The wrist of a haptic pen needs a fork that joins two crossing passive axes.

Origin: where the axes cross. The pitch axis is x. The roll axis is y, with the forearm toward -y.

- A 10 mm wide pen holder swings on the pitch axis. It needs 2 mm of free room on each side for spacers and a coiled lead.
- The pitch pin runs in two bearings, 4 x 9 x 4, whose inner faces lie at x = ±8. Outside the one at -x sits an angle sensor, 9 mm across and 4 long.
- A roll spindle, 3.98 mm thick, is bonded in from -y with a 7 mm root; the part's face there lies at y = -27.
- A 3 mm stop pin stands in the same face at x = -10.5, 6 mm deep.
- Two 0.8 mm leads run from the sensor to the fork's inside.
- Load: 30 N on the pen, up to 102 mm from the origin, any direction.
- 20 a year; as light as practical.

I mill the fork from one block of 6061-T6, because both bearing seats must share an axis. They are bored from either side on one line, 9.02 mm wide, and each ends at a 1 mm lip that sets the bearing's place.

The gap is 14 mm: the holder's 10 plus 2 on each side. One prong is 5 mm thick, for lip and bearing. The other is 9, since the sensor sits outside its bearing. The fork is 14 mm high, which leaves 2.5 mm round the seats. On each prong the pen's leverage puts 30 x 102 / 20 = 153 N. At the thin one's root that and the 30 N make 18 + 10 = 28 MPa.

The bridge is 8 mm thick, to hold the spindle's 7 mm root in a reamed 4 mm hole, with the stop pin's blind hole beside it. A groove, 3 mm wide and 2 deep, leads the wires along the thick prong to a 2.5 mm hole through it.

The model, in build123d:

```python
"""Yoke. The wrist's pitch axis is x; its bridge lies toward the elbow, along -y. The thicker prong holds the angle sensor."""

from build123d import *

X, Y, Z = Vector(1, 0, 0), Vector(0, 1, 0), Vector(0, 0, 1)
YOKE_WAY = 2.5
YOKE_WAY_Y = -17
YOKE_GROOVE = (3, 2)
SPIRAL_ROOM = 2
NOSE_WIDE = 10
STOP_R = 10.5
PIN_D = 3
YOKE_BACK, YOKE_BRIDGE, YOKE_GAP, YOKE_PRONGS, YOKE_HIGH, YOKE_BEVEL, YOKE_ROOT = 27, 8, NOSE_WIDE + 2 * SPIRAL_ROOM, (5, 9), 14, 1.5, 2.5
FIT = 0.02  # off a shaft that slides into a reamed hole, on a pin that is pressed in
B684 = (4, 9, 4, 5.6)


def housing(bearing):
    """The bore in which a bearing's outer ring is bonded."""
    return bearing[1] + FIT


def at(point, way=Z, along=None):
    """A place whose z points the given way."""
    way = Vector(way).normalized()
    return Plane(Vector(point), along or (Y if abs(way.X) > 0.9 else X - way * way.X), way).location


def chamfered(corners):
    """Corners (r, z) or (r, z, chamfer) as plain points."""
    points = []
    for k, (r, z, *c) in enumerate(corners):
        here = Vector(r, z)
        near = [Vector(*corners[(k + step) % len(corners)][:2]) for step in (-1, 1)]
        points += [here + (n - here).normalized() * c[0] for n in near] if c else [here]
    return [(p.X, p.Y) for p in points]


def turned(*corners, place=Location(), mode=Mode.ADD):
    """Revolves a half section about the place's z."""
    plane = Plane(place)
    with BuildSketch(Plane(plane.origin, plane.x_dir, -plane.y_dir)) as half:
        Polygon(*chamfered(corners), align=None)
    revolve(half.sketch, Axis(plane.origin, plane.z_dir), mode=mode)


def block(size, centre=(0, 0), z=0, r=0, mode=Mode.ADD):
    """An upright block that stands on z, with round corners if r is given."""
    with BuildSketch(Plane.XY.offset(z)) as outline, Locations(centre):
        RectangleRounded(size[0], size[1], r) if r else Rectangle(size[0], size[1])
    extrude(outline.sketch, size[2], mode=mode)


def peg(point, way, d, length, mode=Mode.ADD):
    with Locations(at(point, way)):
        Cylinder(d / 2, length, align=(Align.CENTER, Align.CENTER, Align.MIN), mode=mode)


def hole(point, way, d, depth):
    peg(point, way, d, depth, Mode.SUBTRACT)


def seat(point, way, d, depth, lead=0.3):
    """A fitting bore with its lead-in."""
    turned((0, 0), (d / 2 + lead, 0), (d / 2, lead), (d / 2, depth), (0, depth), place=at(point, way), mode=Mode.SUBTRACT)


def drilled(point, way, d, depth):
    """A blind hole that ends in the drill's point."""
    turned((0, 0), (d / 2, 0), (d / 2, depth), (0, depth + 0.3 * d), place=at(point, way), mode=Mode.SUBTRACT)


def prong(x, thick, high, length):
    """One prong of a fork, round about the x axis, and reaching so far along y."""
    with BuildSketch(Plane.YZ.offset(x)) as outline:
        Circle(high / 2)
        with Locations((length / 2, 0)):
            Rectangle(abs(length), high)
    extrude(outline.sketch, thick)


left, right = YOKE_GAP / 2 + YOKE_PRONGS[0], YOKE_GAP / 2 + YOKE_PRONGS[1]
with BuildPart() as yoke:
    prong(-right, left + right, YOKE_HIGH, -YOKE_BACK)
    chamfer(yoke.edges().filter_by(Axis.Z).group_by(Axis.Y)[0], YOKE_BEVEL)
    block((YOKE_GAP, 2 * (YOKE_BACK - YOKE_BRIDGE), YOKE_HIGH), z=-YOKE_HIGH / 2, r=YOKE_ROOT, mode=Mode.SUBTRACT)
    hole((-right, 0, 0), X, B684[1] - 1.5, left + right)
    seat((left, 0, 0), -X, housing(B684), YOKE_PRONGS[0] - 1)
    seat((-right, 0, 0), X, housing(B684), YOKE_PRONGS[1] - 1)
    hole((0, -YOKE_BACK, 0), Y, 4, YOKE_BRIDGE)
    drilled((-STOP_R, -YOKE_BACK, 0), Y, PIN_D, 7)
    hole((-right, YOKE_WAY_Y, 0), X, YOKE_WAY, YOKE_PRONGS[1] + YOKE_ROOT)
    with BuildSketch(Plane.YZ.offset(-right)), Locations((YOKE_WAY_Y / 2, 0)):  # silicone holds the leads in this groove
        SlotCenterToCenter(-YOKE_WAY_Y, YOKE_GROOVE[0])
    extrude(amount=YOKE_GROOVE[1], mode=Mode.SUBTRACT)

result = yoke.part
```
